Two identical rings, one at each end, tie together the 13 bars that space the rollers of a gear case bearing. The datum is the bearing's axis and the ring's face toward the rollers.

- Bars: evenly spaced, standing on that face from radius 40.3 to 49.6 mm. Each has a tenon at radius 44.4 mm that passes through the ring and fills 3.5 mm radially by 2.4 mm, with R0.3 corners. Its end is spread on the far side to 4.5 by 3.4 mm. The bar must not turn.
- Rollers: 18.5 mm in diameter on an 88.45 mm pitch circle. Their ends, flat over 16.3 mm, run 0.2 mm from the face and stop the cage lengthwise.
- Around the ring: a fixed bore of 101.6 mm, not to be touched. The cage floats 0.43 mm radially.
- Room beyond the face: 5 mm, spread ends included.
- Load: only the rollers' push on the bars, none of the shaft's load.
- Oil at up to 120 °C; 40,000 rings a year.

With no shaft load to carry, a flat washer of soft DC01 strip, 1.5 mm thick, is enough.

It runs from 80.4 to 99.4 mm in diameter. That backs the bars' shoulders with 0.1 mm to spare at each edge, bears only on the flat part of the roller ends, and leaves 1.1 mm to the fixed bore against 0.43 mm of float.

Thirteen rectangular slots, 3.5 by 2.4 mm, keep the bars from turning. The web inside each slot is 2.45 mm, over one and a half thicknesses, so it survives piercing. Around each slot a shallow 5-degree dish, 6.5 mm across, seats the spread tenon.

A first die blanks the washer. A second coins the dishes, then pierces all the slots in one stroke: the pitch holds, and coining can't close the slots. The edges rolled over in blanking face outward, away from the rollers, and tumbling takes off the burr.

The part in CadQuery (millimetres):

```python
"""Cage ring. The face toward the rollers lies on z = 0."""

from math import radians, tan
import cadquery as cq

COUNT = 13
CAGE_OD, CAGE_ID = 99.4, 80.4
CAGE_T = 1.5
CAGE_EDGE_R = 0.4  # rolled over by the blanking die
STAKE_R = 44.4
DISH_D, DISH_SLOPE = 6.5, 5
DISH_DEPTH = DISH_D / 2 * tan(radians(DISH_SLOPE))
SLOT_L, SLOT_W, SLOT_R = 3.5, 2.4, 0.3  # keeps the bar from turning

ring = (
    cq.Workplane("XY")
    .circle(CAGE_OD / 2)
    .circle(CAGE_ID / 2)
    .extrude(CAGE_T)
    .faces(">Z")
    .edges()
    .fillet(CAGE_EDGE_R)
)

slot = (
    cq.Workplane("XY")
    .rect(SLOT_L, SLOT_W)
    .extrude(CAGE_T)
    .edges("|Z")
    .fillet(SLOT_R)
)
dish = (
    cq.Workplane("XZ")
    .polyline([(0, CAGE_T - DISH_DEPTH), (DISH_D / 2, CAGE_T), (0, CAGE_T)])
    .close()
    .revolve(360, (0, 0), (0, 1))
)

stakes = cq.Workplane("XY").polarArray(STAKE_R, 0, 360, COUNT)
slots = stakes.eachpoint(lambda loc: slot.val().moved(loc))
dishes = stakes.eachpoint(lambda loc: dish.val().moved(loc))

result = ring.cut(slots.combine()).cut(dishes.combine())
```
